On an electric slider this piece carries the load: 55 kg, centred up to 100 mm off, on four M6 screws at 84 × 94 mm, its face at most 65 mm above the base. With the origin on the base below its middle, it rests on four guide blocks, 27 mm wide and 45.4 long, centred at x ±32, y ±27.5, tops at z 21, each with four M3 threads on 20 × 20 mm, over rails that reach z 16. A ball nut, 24 mm across and 40 long, lies along x at z 26 and pushes with up to 595 N through two 6 mm side pins at x 0. The body around it is 88 mm wide inside, with a 72 mm slot in a deck that tops out at z 44.5. A 0.1 × 82 mm sealing band lying over that slot at z 44.2 must pass through over 8 mm rollers, bent no tighter than 25 mm radius. It moves 300 mm between end faces 420 mm apart; on each, two stop pads, 12 mm across at y ±27.5, z 28, stand out 6 mm. A plastic cap, 81.9 mm wide with its top at z 57.5, closes the table over the band. A band holder goes on each end with two M3 screws at y ±45.5, z 51.5, and a 6 × 3 mm magnet for position switches sits above the deck on each side, at x 0, y ±47. 3,000 are needed a year.

Foot, neck, wings and band channel are the same all along, so the table is extruded in 6063-T6, then milled from below and above and anodised.

A length of 110 mm covers both pairs of blocks and leaves 5 mm at each end of the stroke. Below z 37 each end is stepped back 4 mm, which leaves 3 mm to the stop pads. The 67 mm neck has 2.5 mm on each side in the slot. The wings start at z 45, 0.5 mm above the deck, and are 13 mm thick, all of it thread for the M6 screws.

The blocks stand against milled edges 1.5 mm high, which set the rails parallel. Their screws go in from above through 6.2 mm holes in the channel's floor.

The nut lies in a saddle. Between the blocks a keel, 16 mm long, reaches down to z 17: it leaves 6 mm of metal under the pin bores and passes 1 mm above the rails. The notch for each pin's 9 mm head is milled up to z 31, 0.5 mm above the top of the head: one that ended level with it, at z 30.5, would leave the head no clearance where the neck overhangs it by 0.5 mm.

The band's channel has its floor at z 50, with pockets for six rollers. At both ends the floor drops to 48, which gives the descending band more room.

CAD program (build123d, mm):

```python
"""Table."""

from math import radians, tan
from build123d import *

AXIS_Z = 26
PITCH = {2.5: 0.45, 3: 0.5, 4: 0.7, 5: 0.8, 6: 1}
CLEARANCE = {2.5: 2.9, 3: 3.4, 4: 4.5, 5: 5.5}
SKIM = 0.3  # on extruded faces that are milled flat
LEAD_IN = 0.3
SEAT_Z = 8
LOCATE_D, LOCATE_DEPTH, LOCATE_SLOT = 5, 5, 6  # hole and slot for ISO 2338 pins, in the top face
BAND_SEAT_W = 83
RAIL_Y = 27.5
BLOCK_W = 27
BLOCK_H = 13
BLOCK_X = 32
BLOCK_PITCH = 20
PIN_D = 6
PIN_L = 24
PIN_SEAT = 33
PIN_HEAD = (9, 6)
TABLE_L, TABLE_W, TABLE_Z, WING_Z, TABLE_R = 110, 105, 58, 45, 2
CAP_W, CAP_Z = 82.5, 57.5
CAP_T = 2.5
CAP_TONGUE = (1.3, 1.3)
CAP_PLAY = 0.3
CHANNEL_Z, NECK_W, FOOT_W, FOOT_T, SADDLE_D = 50, 67, 85, 5, 25
DATUM_H, PIN_NOTCH, PIN_NOTCH_Z = 1.5, 16, 31  # the notch ends 0.5 above the pin's head, which the neck overhangs
KEEL_L, KEEL_Z = 16, 17  # a rib between the blocks leaves 1.5 d from the nut pins to the edge, and passes 1 above the rails
VOID_Y, VOID_Z = (14, 21), (35, 41)
PAD_STEP, PAD_STEP_Z = 4, 37  # each end is stepped back where it meets the pads
RELIEF_L, RELIEF_W, RELIEF_Z, RELIEF_CUTTER = 4, 85, (48, 50.5), 10  # the channel's floor falls away under the band at each end
LOAD_PITCH = (84, 94)  # four M6 for the load
SMALL_X = (-32.5, -17.5, 13.5, 28.5)  # M4, on the near strip; turned half round on the far one
SMALL_THREAD, ACCESS_D = 6, 6.2
MAGNET_D, MAGNET_T = 6, 3
ROLLER_X = 48
ROLLER_Y = (-26.5, 0, 26.5)
ROLLER_Z = 47.5
ROLLER_POCKET, ROLLER_POCKET_Z = (11, 10, 1.5), 43
AXLE_D = 3
AXLE_SLOT = (75, 3.1)
HOLDER_SCREW_Y = 45.5
HOLDER_SCREW_Z = 51.5
HOLDER_THREAD = 7
FOOT_Z = SEAT_Z + BLOCK_H
GROOVE_Y, GROOVE_Z = CAP_W / 2 + CAP_TONGUE[0], (CAP_Z - CAP_T, CAP_Z - CAP_T + CAP_TONGUE[1] + CAP_PLAY)
SIDES = (-1, 1)
BLOCKS = [(e * BLOCK_X, s * RAIL_Y) for s in SIDES for e in SIDES]
BLOCK_SCREWS = [(x + e * BLOCK_PITCH / 2, y + s * BLOCK_PITCH / 2) for x, y in BLOCKS for s in SIDES for e in SIDES]
LOAD_HOLES = [(e * LOAD_PITCH[0] / 2, s * LOAD_PITCH[1] / 2) for s in SIDES for e in SIDES]
SMALL_HOLES = [(-s * x, s * LOAD_PITCH[1] / 2) for s in SIDES for x in SMALL_X]
STRIP_MIDDLES = [(0, s * LOAD_PITCH[1] / 2) for s in SIDES]
ROLLERS = [(e * ROLLER_X, y) for e in SIDES for y in ROLLER_Y]
HOLDER_SCREWS = [(s * HOLDER_SCREW_Y, HOLDER_SCREW_Z) for s in SIDES]
DOWN = (Align.CENTER, Align.CENTER, Align.MAX)
CUT = Mode.SUBTRACT


def outline(corners, plane=Plane.XY):
    """A sketch through corners (u, v) or (u, v, radius)."""
    turning = sum(a[0] * b[1] - a[1] * b[0] for a, b in zip(corners, corners[1:] + corners[:1]))
    with BuildSketch(plane) as sketch:
        with BuildLine():
            Polyline(*[c[:2] for c in corners[::1 if turning > 0 else -1]], close=True)
        make_face()
        for u, v, radius in (c for c in corners if len(c) == 3):
            fillet(sketch.vertices().sort_by_distance((u, v, 0))[0], radius)
    return sketch.sketch


def symmetric(half):
    return half + [(-c[0], *c[1:]) for c in reversed(half)]


def turned(steps):
    """A solid of revolution about z through (diameter, z)."""
    with BuildPart() as part:
        revolve(outline([(d / 2, z) for d, z in steps], Plane.XZ), Axis.Z)
    return part.part


def drill_point(d):
    return d / 2 / tan(radians(70))


def tap_drill_depth(d, thread):
    return thread + 3 * PITCH[d]


def tapped(d, thread, depth=None):
    """A blind coarse thread with its core hole, down from z = 0."""
    core, depth = d - PITCH[d], depth or tap_drill_depth(d, thread)
    return turned([(0, 0), (d, 0), (d, -thread), (core, -thread), (core, -depth), (0, -depth - drill_point(core))])


def drilled(d, depth):
    """A blind hole with a lead-in, down from z = 0."""
    return turned([(0, 0), (d + 2 * LEAD_IN, 0), (d, -LEAD_IN), (d, -depth), (0, -depth - drill_point(d))])


def facing(x, way, points):
    """Places on an end face at x whose z looks along way * X, at each (y, z)."""
    return [Location((x, y, z), (0, 90 * way, 0)) for y, z in points]


def level(z, points, way=1):
    """Places on a face at height z that looks up, or down, at each (x, y)."""
    return [Location((x, y, z), (0 if way > 0 else 180, 0, 0)) for x, y in points]


def table_section():
    side, neck, foot, channel, lip = TABLE_W / 2, NECK_W / 2, FOOT_W / 2, BAND_SEAT_W / 2, CAP_W / 2
    datum = RAIL_Y + BLOCK_W / 2 - SKIM
    with BuildSketch(Plane.YZ) as section:
        add(outline(symmetric([
            (neck, KEEL_Z, 0.5), (neck, FOOT_Z - SKIM), (datum, FOOT_Z - SKIM), (datum, FOOT_Z - DATUM_H), (foot, FOOT_Z - DATUM_H, 0.5), (foot, FOOT_Z + FOOT_T, 1),
            (neck, FOOT_Z + FOOT_T, 0.5), (neck, WING_Z, 0.5), (side, WING_Z, 0.5), (side, TABLE_Z + SKIM, TABLE_R + SKIM), (lip, TABLE_Z + SKIM),
            (lip, GROOVE_Z[1]), (GROOVE_Y, GROOVE_Z[1]), (GROOVE_Y, GROOVE_Z[0]), (channel, GROOVE_Z[0]), (channel, CHANNEL_Z, 0.4)])))
        with Locations((0, AXIS_Z - SADDLE_D / 2)):
            SlotCenterToCenter(SADDLE_D, SADDLE_D, rotation=90, mode=CUT)
        with Locations(*[(s * sum(VOID_Y) / 2, sum(VOID_Z) / 2) for s in SIDES]):
            RectangleRounded(VOID_Y[1] - VOID_Y[0], VOID_Z[1] - VOID_Z[0], 1, mode=CUT)
    return section.sketch


small_hole, holder_hole, pin_hole = tapped(4, SMALL_THREAD), tapped(3, HOLDER_THREAD), drilled(PIN_D, PIN_L)
with BuildPart() as table:
    extrude(table_section(), TABLE_L / 2, both=True)
    split(bisect_by=Plane.XY.offset(TABLE_Z), keep=Keep.BOTTOM)
    # Block seats on both sides of the keel; each pair of blocks is pushed out against its edge
    with BuildSketch(Plane.XY.offset(FOOT_Z)):
        Rectangle(TABLE_L, 2 * RAIL_Y + BLOCK_W)
        Rectangle(KEEL_L, NECK_W, mode=CUT)
    extrude(amount=KEEL_Z - FOOT_Z, mode=CUT)
    with Locations(*[(e * TABLE_L / 2, 0, PAD_STEP_Z) for e in SIDES]):
        Box(2 * PAD_STEP, TABLE_W, PAD_STEP_Z, align=DOWN, mode=CUT)
    with Locations(*level(CHANNEL_Z, BLOCK_SCREWS)):
        CounterBoreHole(CLEARANCE[3] / 2, ACCESS_D / 2, CHANNEL_Z - FOOT_Z - FOOT_T)
    # Nut pins, with a notch in the foot for each head
    with BuildSketch(Plane.XY.offset(PIN_NOTCH_Z)):
        with Locations(*[(0, s * (PIN_SEAT + PIN_NOTCH / 2)) for s in SIDES]):
            RectangleRounded(PIN_NOTCH, PIN_NOTCH, (PIN_NOTCH - PIN_HEAD[0]) / 2)
    extrude(amount=-PIN_NOTCH, mode=CUT)
    with Locations(*[Location((0, s * PIN_SEAT, AXIS_Z), (-90 * s, 0, 0)) for s in SIDES]):
        add(pin_hole, mode=CUT)
    # The user's holes
    with Locations(*level(TABLE_Z, LOAD_HOLES)):
        Hole(6 / 2, TABLE_Z - WING_Z)
    with Locations(*level(TABLE_Z, SMALL_HOLES)):
        add(small_hole, mode=CUT)
    with BuildSketch(Plane.XY.offset(TABLE_Z)):
        with Locations(STRIP_MIDDLES[0]):
            Circle(LOCATE_D / 2)
        with Locations(STRIP_MIDDLES[1]):
            SlotOverall(LOCATE_SLOT, LOCATE_D, rotation=90)
    extrude(amount=-LOCATE_DEPTH, mode=CUT)
    # Rollers and their shafts
    with BuildSketch(Plane.XY.offset(CHANNEL_Z)):
        with Locations(*ROLLERS):
            RectangleRounded(*ROLLER_POCKET)
    extrude(amount=ROLLER_POCKET_Z - CHANNEL_Z, mode=CUT)
    with BuildSketch(Plane.XY.offset(CHANNEL_Z)):
        with GridLocations(2 * ROLLER_X, 0, 2, 1):
            SlotOverall(*AXLE_SLOT, rotation=90)
    extrude(amount=ROLLER_Z - AXLE_D / 2 - CHANNEL_Z, mode=CUT)
    with BuildSketch(Plane.XY.offset(RELIEF_Z[0])):
        with GridLocations(TABLE_L - 2 * RELIEF_L + RELIEF_CUTTER, 0, 2, 1):
            SlotOverall(RELIEF_W, RELIEF_CUTTER, rotation=90)
    extrude(amount=RELIEF_Z[1] - RELIEF_Z[0], mode=CUT)
    with Locations(*level(WING_Z, STRIP_MIDDLES)):
        Hole((MAGNET_D + 0.1) / 2, MAGNET_T)
    for e in SIDES:
        with Locations(*facing(e * TABLE_L / 2, e, HOLDER_SCREWS)):
            add(holder_hole, mode=CUT)

result = table.part
```
